A robot cart's wheel disc has to be joined to its gearmotor so that it runs true and comes off for service; ten such joining pieces are needed a year. The shaft is 6 mm in diameter, 5.5 mm over a flat that covers its last 12 mm, has a 0.5 mm end chamfer and ends 21 mm from the motor's face; screw heads and a boss fill the first 6 mm. The disc is 5 mm thick plastic with a 6 mm centre hole and two 3.2 mm holes on a 15 mm circle, and its middle plane must run 25.5 mm from the motor's face. Torque peaks at 0.9 N m, with 14 N across the wheel from 10 N of weight and the tyre's thrust.

The disc's inner face has to sit 23 mm from the motor. A blind bore 10 mm deep in a 12 mm long body does this without measuring: push the hub on until the shaft's end meets the bore's floor. The body then starts 11 mm from the motor, clear of boss and screws.

I turn it from 6061-T6 bar, which machines easily and holds threads. The bore is 6 mm H7 for 9.6 mm; the last 0.4 mm stays at 5.9 mm, where the shaft's chamfer gives room.

An M4 set screw bears on the flat, 5 mm from the inner end. The 22 mm diameter gives it about 8 mm of thread.

A 5.9 mm pilot, 5 mm long, centres the disc. Two M3 threads, 6 mm deep, drive it with 0.9 N m / 15 mm = 60 N each. They lie at right angles to the set screw, so the holes miss each other. A 3 mm hole runs on through the pilot.

CAD program (build123d, mm):

```python
"""Hub. z = 0 is its inner end, 11 mm from the motor's face; +z points out to the disc."""

from build123d import *

WHEEL_T = 5
WHEEL_SCREW_CIRCLE = 15
DISC_BORE = 6
HUB_D, HUB_T, HUB_CHAMFER, HUB_VENT, PILOT_D = 22, 12, 0.4, 3, DISC_BORE - 0.1
HUB_BORE_L, HUB_REAMED_L, HUB_DRILL = 10, 9.6, 5.9  # the shaft's end stops on the bore's flat floor
HUB_THREAD_L = 6
HUB_TAP_DRILL_L = 8
SET_SCREW_D = 4
SHAFT_D = 6
UP, DOWN = (Align.CENTER, Align.CENTER, Align.MIN), (Align.CENTER, Align.CENTER, Align.MAX)

with BuildPart() as hub:
    Cylinder(HUB_D / 2, HUB_T, align=UP)
    Cylinder(PILOT_D / 2, HUB_T + WHEEL_T, align=UP)
    Cylinder(SHAFT_D / 2, HUB_REAMED_L, align=UP, mode=Mode.SUBTRACT)  # H7
    Cylinder(HUB_DRILL / 2, HUB_BORE_L, align=UP, mode=Mode.SUBTRACT)
    Cylinder(HUB_VENT / 2, HUB_T + WHEEL_T, align=UP, mode=Mode.SUBTRACT)
    rims = hub.edges().filter_by(GeomType.CIRCLE).group_by(Axis.Z)
    chamfer([*rims[0], *[rim.sort_by(SortBy.RADIUS)[-1] for rim in rims[-2:]]], HUB_CHAMFER)
    with Locations((0, 0, HUB_T)):
        with PolarLocations(WHEEL_SCREW_CIRCLE / 2, 2):  # M3
            Cylinder(1.5, HUB_THREAD_L, align=DOWN, mode=Mode.SUBTRACT)
            Cylinder(1.25, HUB_TAP_DRILL_L, align=DOWN, mode=Mode.SUBTRACT)
    with Locations(Location((0, 0, HUB_BORE_L / 2), (-90, 0, 0))):  # M4, over the shaft's flat
        Cylinder(SET_SCREW_D / 2, HUB_D, align=UP, mode=Mode.SUBTRACT)

result = hub.part
```
